Visitors look straight down at the front paws of our life-size cat, so the right one needs convincing toes. You design its front half; a separate heel closes it from behind.

Datum: the upright line through the ankle, at the level of the ground. The halves meet in the upright plane across that line. The leg's steel is already welded when the paw goes on: a 30 mm square tube that leans 12° and passes the datum line halfway up. The leg's skin starts 128 mm above the ground.

Five hard claws, 58 mm long and 16 mm wide, are glued in with their roots 76 mm up: one on each of four toes, and a dew claw on the inner side. The paw gets blown rain, and the odd shoe. It should be soft. We have no carvers. 20 a year.

Without carvers, the toes must come out of a mould. I choose flexible self-skinning foam, poured into a shut glass-fibre mould, which 20 paws a year can pay for. The foam gives under a shoe, and its closed skin keeps rain out.

The paw is about 230 mm wide and reaches about 200 mm ahead of the ankle. Grooves part the four toes. They are deepest between 60 and 85 mm up, and fade out toward the top, where the paw runs into the leg.

Half of an upright 72 mm hole lies in the rear face. The leaning tube stands up to 14 mm off the hole's centre at top and bottom, and its corners reach 31 mm, so the foam clears it. The paw can be pushed on from the front, with no need to thread it over the leg.

Each claw has its own moulded hollow, which sets its place and angle for gluing.

CAD program (FreeCAD, mm):

```python
"""Right forepaw."""

import math
import FreeCAD as App
import Part
from FreeCAD import Vector

SOLE, ANKLE = 172, 300  # heights in the whole cat of the ground and of the leg skin's lower end; only their difference counts here, as the paw is drawn from the ground up
PAW = [(0, 184, 98, 70, 30), (12, 198, 109, 76, 38), (32, 206, 115, 79, 44), (60, 202, 113, 79, 48), (85, 186, 105, 77, 48), (104, 160, 94, 76, 40), (117, 120, 83, 75, 19), (128, 75, 75, 75, 0)]
PAW_HOLE = 72
TOES = (-80, -37, 0, 37, 80)  # the grooves and the outer ends of the four toes, as angles round the paw
CLAW = [(0, 0, 3, 3), (8, -1, 7, 7), (22, -4, 8, 9), (38, -7, 6, 7), (50, -7, 3.5, 4), (58, -5, 1, 1)]  # down a claw: distance, set back by, half width, half thickness
CLAW_ROOT, DEW_CLAW = 76, 104  # height of the claws' roots; the dew claw's angle round the paw
X, Y, Z = Vector(1, 0, 0), Vector(0, 1, 0), Vector(0, 0, 1)


def even(rows, count):
    """Rows at even steps, on curves that pass through the given ones and never overshoot them."""
    steps = [math.hypot(b[0] - a[0], max(abs(v - u) for u, v in zip(a[1:5], b[1:5]))) for a, b in zip(rows, rows[1:])]
    rates = [[(v - u) / h for u, v in zip(a, b)] for a, b, h in zip(rows, rows[1:], steps)]
    slopes = [rates[0], *([2 * p * q / (p + q) if p * q > 0 else 0 for p, q in zip(a, b)] for a, b in zip(rates, rates[1:])), rates[-1]]
    out = []
    for i in range(count):
        s, k = i * sum(steps) / (count - 1), 0
        while k < len(steps) - 1 and s > steps[k]:
            s, k = s - steps[k], k + 1
        t, h = s / steps[k], steps[k]
        out.append([(1 + 2 * t) * (1 - t) ** 2 * a + t * (1 - t) ** 2 * h * p + t * t * (3 - 2 * t) * b + t * t * (t - 1) * h * q for a, b, p, q in zip(rows[k], rows[k + 1], slopes[k], slopes[k + 1])])
    return out


def row_at(rows, where):
    return min(even(rows, 1500), key=lambda row: abs(row[0] - where))


def turns(count):
    return [2 * math.pi * k / count for k in range(count)]


def curve(points):
    spline = Part.BSplineCurve()
    spline.interpolate(Points=points, Parameters=[float(k) for k in range(len(points))])
    return spline.toShape()


def ring(points):
    """A closed section of two splines through an even number of points."""
    half, count = len(points) // 2, len(points)
    edges = []
    for start in (0, half):
        # run half a turn past both ends, then trim, so that the two splines meet smoothly
        steps = range(-half, 2 * half + 1)
        spline = Part.BSplineCurve()
        spline.interpolate(Points=[points[(start + k) % count] for k in steps], Parameters=[float(k) for k in steps])
        spline.segment(0.0, float(half))
        edges.append(spline.toShape())
    return Part.Wire(edges)


def loft(sections):
    return Part.makeLoft(sections, True, False, False, 8)


def horn(rows, sections):
    """A smooth solid through level ellipses: z, x, y and the two half axes."""
    return loft([ring([Vector(x + a * math.cos(t), y + b * math.sin(t), z) for t in turns(12)]) for z, x, y, a, b in even(rows, sections)])


def side_of(point, normal):
    """A block that fills the side of a plane to which it looks."""
    block = Part.makeBox(6000, 6000, 3000, Vector(-3000, -3000, 0))
    return block.transformed(App.Placement(point, App.Rotation(Z, normal)).toMatrix())


def on_paw(row, angle, size, groove=0.0):
    """A point of a paw's outline. The origin lies under the ankle, and the toes point to -y."""
    z, reach, half, heel, depth = row
    waist = (reach - heel) * 0.55  # the paw is widest this far ahead of the ankle
    s, c = math.sin(math.radians(angle)), math.cos(math.radians(angle))
    long = reach - waist if c > 0 else heel + waist
    return Vector((half - groove * depth * 0.6) * s * size, -(waist + (long - groove * depth) * c) * size, z * (size + (1 - size) * (z / PAW[-1][0]) ** 4))


def paw(size):
    def section(row):
        edges = []
        for a, b in zip(TOES, TOES[1:]):
            sunk = lambda f: abs(2 * f - 1) ** 2.8 * (0.25 if (a if f < 0.5 else b) in (TOES[0], TOES[-1]) else 1)
            edges.append(curve([on_paw(row, a + (b - a) * f, size, sunk(f)) for f in (0, 0.1, 0.28, 0.5, 0.72, 0.9, 1)]))
        heel = [TOES[-1] + (360 - 2 * TOES[-1]) * k / 12 for k in range(13)]
        return Part.Wire([*edges, curve([on_paw(row, angle, size, 0.25 * (k in (0, 12))) for k, angle in enumerate(heel)])])
    return loft([section(row) for row in even(PAW, 16)])


def claw_places(size, dew=0):
    """Where the claws lie on a paw; dew is the side of its dew claw."""
    angles = [(a + b) / 2 for a, b in zip(TOES, TOES[1:])] + [dew * DEW_CLAW] * abs(dew)
    root = row_at(PAW, CLAW_ROOT)
    places = []
    for angle in angles:
        turn = App.Rotation(Z, angle * (0.85 if abs(angle) < TOES[-1] else 0.8)) * App.Rotation(X, -3)
        places.append(App.Placement(on_paw(root, angle, size) + Z * ((1 - size) * 30), turn))
    return places


def make_claw():
    return horn([(-down, 0, back + 2, wide, thick) for down, back, wide, thick in CLAW], 10)


size = 1
way = -1
dew = 1

claw = make_claw()
claws = [claw.transformed(place.toMatrix()) for place in claw_places(size, dew)]
foam = paw(size).common(side_of(Vector(0, 0, 0), Y * way))
height = 3 * (ANKLE - SOLE)
foam = foam.cut(Part.makeCylinder(PAW_HOLE / 2, height, Vector(0, 0, -height / 2)))
if way < 0:
    foam = foam.cut(claws)

result = foam
Part.show(result)
```
